We need a lid for the flat top of a gripper's head, 46 mm wide and 30 mm deep. Take the lead screw's axis and that flat top as datum.

The screw's thrust bearing is 17 mm across and stands 2 mm proud of the top. On its outer ring lies a shim of 11 × 17 mm, nominally 0.2 mm thick and picked at assembly, from 0.1 to 0.5 mm, to take up the ring's end play. When the gripper squeezes a part, the screw pushes this ring upward with up to 800 N, and the lid has to hold it down. A round nut, 8 mm across, turns with the screw and reaches 4 mm above the head's top. Through its middle a 2 mm hexagon key must reach the screw by hand.

Two loose 4 mm guide rods end level with the top at (10.2, 5.6) and (−10.2, −5.6); they must not climb out. For the lid's screws the head has four M3 threads, 8 mm deep, at x = ±17, y = ±7. Indoor use, 500 a year.

The load runs up through the shim, so the lid is a clamp. I make it 4 mm thick, level with the top of the nut. A seat underneath, 17.1 mm across and 2.2 mm deep, takes bearing and shim and centres the lid on the ring.

That leaves a 1.8 mm lip above the ring. Sheared at its root it sees 800 / (π × 17.1 × 1.8) = 8 MPa. Bending between the screws asks far more. Each half of the ring pushes with 400 N, about 5 mm from the middle, and the screws hold at 17 mm: 400 × (17 − 5) = 4800 N mm. The two strips of full thickness beside the seat, together 12.9 mm wide, take it with 4800 / (12.9 × 4² / 6) = 140 MPa. 6061-T6 yields at 240 MPa or more, so it holds with a factor of 1.7. An 11 mm hole clears the turning nut by 1.5 mm all round and lets the key in.

The flat underside outside the seat covers both rods. Four countersunk M3 screws at x = ±17, y = ±7 share the thrust, 200 N each. The ends lean in by 8°.

It is milled in two holdings, underside, front and rear first, so that the seat is true to the face that sits on the head. The leaning ends are undercut from that side, so they are milled in the second holding, from above, with a cutter tapered 8° a side, while the vice grips front and rear. Then it is tumbled and hard anodised.

The model, in build123d:

```python
"""Top cover."""

import math
from build123d import *

LEAD_IN = 0.3
CLEAR = {2: 2.2, 3: 3.4, 4: 4.5}
SINK_D = 6.72
HEAD_H = 41
HEAD_TOP_W = 46
HEAD_D = 30
TOP_T, TOP_EDGE = 4, 0.5
TOP_LEAN = 8  # degrees, at both ends
TOP_SCREW_X, TOP_SCREW_Y = 17, 7
TOP_HOLE_D = 11  # for the key of the manual release
TOP_SEAT_D = 17.1
THRUST = (6, 17, 9, 9, 14.6)  # double-row angular contact bearing 30/6-2RS: bore, outside, width, inner ring, seals
THRUST_Z = 34
SHIM_T = 0.2
SHIM_Z = THRUST_Z + THRUST[2]
TOP_SEAT_DEEP = SHIM_Z + SHIM_T - HEAD_H
TOP = (Align.CENTER, Align.CENTER, Align.MAX)


def both(points):
    """The points and their mirror images across x = 0."""
    return [(side * x, z) for x, z in points for side in (1, -1)]


def corners(x, y):
    return both([(x, y), (x, -y)])


def symmetric(half):
    """A whole outline from its right half, which runs upward."""
    return [*half, *((-x, z) for x, z in reversed(half))]


def under(z):
    return Plane((0, 0, z), x_dir=(1, 0, 0), z_dir=(0, 0, -1))


def hole(d, depth):
    """A hole that goes down from the current locations."""
    Cylinder(d / 2, depth, align=TOP, mode=Mode.SUBTRACT)


def bore(d, depth, lead_in=LEAD_IN):
    """A hole with a lead-in."""
    hole(d, depth)
    Cone(d / 2, d / 2 + lead_in, lead_in, align=TOP, mode=Mode.SUBTRACT)


def countersunk(depth, d=3, head_d=SINK_D):
    bore(CLEAR[d], depth, (head_d - CLEAR[d]) / 2)


with BuildPart() as cover:
    with BuildSketch(Plane.XZ):
        Polygon(*symmetric([(HEAD_TOP_W / 2, 0), (HEAD_TOP_W / 2 - TOP_T * math.tan(math.radians(TOP_LEAN)), TOP_T)]), align=None)
    extrude(amount=HEAD_D / 2, both=True)
    chamfer(cover.edges().group_by(Axis.Z)[-1].filter_by(Axis.X), TOP_EDGE)
    with Locations((0, 0, TOP_T)):
        bore(TOP_HOLE_D, TOP_T)
        with Locations(*corners(TOP_SCREW_X, TOP_SCREW_Y)):
            countersunk(TOP_T)
    with Locations(under(0)):  # it centres on the thrust bearing and holds its outer ring down
        bore(TOP_SEAT_D, TOP_SEAT_DEEP)

result = cover.part
```
